At the top of its stroke a robot's quill is stopped by a ring fixed near its lower end. Design that ring.

- Quill: Ø25, hollow with a 3.5 mm wall, hardened. Its ball tracks begin 33 mm above the tip and run upward. It may not be drilled.
- Position: lower face 28 mm above the quill's tip, so the gripper's shank stays free. It must be adjustable at assembly.
- Above it lies a rubber bumper, Ø36 × 3, which meets the end of a sleeve, Ø42 outside and Ø29 inside.
- Load: 640 N along the quill from the lift drive. In a crash, about 11 kg arrive at 1.1 m/s.
- The ring enters no other part. It is in view, close to the product, and wiped clean.
- One per robot, 500 a year.

The quill may not be drilled, and the position must be adjustable, so the ring holds by friction. It is a slit clamp collar turned from stainless steel 303, which needs no coating where it is wiped.

Ø40 gives the Ø36 bumper a full backing. The height of 12 mm leaves room for an M4 clamp screw across the 1 mm slit. With about 4 kN in the screw and friction of 0.1, the grip is 2π × 4,000 × 0.1 = 2,500 N, less what closing the ring takes. The ball tracks under the ring's upper 7 mm take away contact area, but hardly any grip. The drive pushes with 640 N. A full-speed crash may still shift the ring; that is to be tested.

The screw lies 16.5 mm from the axis, which keeps 1.75 mm of metal between its clearance hole and the bore. Its head then stands about 1.5 mm out of the rim. That does no harm, because the collar enters nothing. The slit is cut last, so the bore is turned in a closed ring.

CAD program (build123d, mm):

```python
"""Collar. Origin on the quill's axis at the ring's lower face, 28 mm above the quill's tip; z points up."""

from build123d import *

UP = (Align.CENTER, Align.CENTER, Align.MIN)
SUB = Mode.SUBTRACT
CLEAR = {3: 3.4, 4: 4.5, 5: 5.5}
TIGHT_COUNTERBORE = 7.5
EDGE = 0.5  # lead-in chamfer
QUILL_D = 25
COLLAR_D, COLLAR_H, COLLAR_SLIT, COLLAR_SCREW_X = 40, 12, 1, 16.5
TOP_COLLAR_H = 14
COLLAR_SCREW = dict(m=4, seat=4, counterbore=TIGHT_COUNTERBORE)


def holes(points, d, low, high, mode=SUB):
    """Upright round holes, or with Mode.ADD pins, between two heights."""
    with Locations(*[(x, y, min(low, high)) for x, y in points]):
        Cylinder(d / 2, abs(high - low), align=UP, mode=mode)


def half_section(outside, inside=(), edge=EDGE):
    """Corners (r, z) of a turned piece from its steps (d, from, to), each outer corner chamfered."""
    corners = [(d / 2, z) for d, *ends in outside for z in ends]
    corners += [(d / 2, z) for d, *ends in inside for z in ends][::-1] or [(0, outside[-1][2]), (0, outside[0][1])]
    points = []
    for a, b, c in zip(corners[-1:] + corners, corners, corners[1:] + corners[:1]):
        a, b, c = Vector(a), Vector(b), Vector(c)
        cut = min(edge, (a - b).length / 3, (c - b).length / 3)
        sharp = b.X > 0 and (b - a).cross(c - b).Z > 0
        points += [b + (p - b).normalized() * cut for p in (a, c)] if sharp else [b]
    return [(p.X, p.Y) for p in points]


def turned(outside, inside=(), edge=EDGE):
    with BuildSketch(Plane.XZ) as section:
        Polygon(*half_section(outside, inside, edge), align=None)
    return section.sketch


COLLAR = [(COLLAR_D, 0, COLLAR_H)], [(QUILL_D, 0, COLLAR_H)]


def collar_seat(screw):
    """Where the head of the clamp screw bears."""
    return Plane((COLLAR_SCREW_X, screw["seat"], COLLAR_H / 2), x_dir=(1, 0, 0), z_dir=(0, 1, 0))


steps = COLLAR
screw = COLLAR_SCREW
edge = EDGE

with BuildPart() as collar:
    revolve(turned(*steps, edge), Axis.Z)
    Box(COLLAR_D, COLLAR_SLIT, TOP_COLLAR_H, align=(Align.MIN, Align.CENTER, Align.MIN), mode=SUB)
    with Locations(collar_seat(screw)):
        holes([(0, 0)], screw["counterbore"], 0, 20)
        holes([(0, 0)], CLEAR[screw["m"]], -screw["seat"], 0)
        holes([(0, 0)], screw["m"], -25, 0)

result = collar.part
```
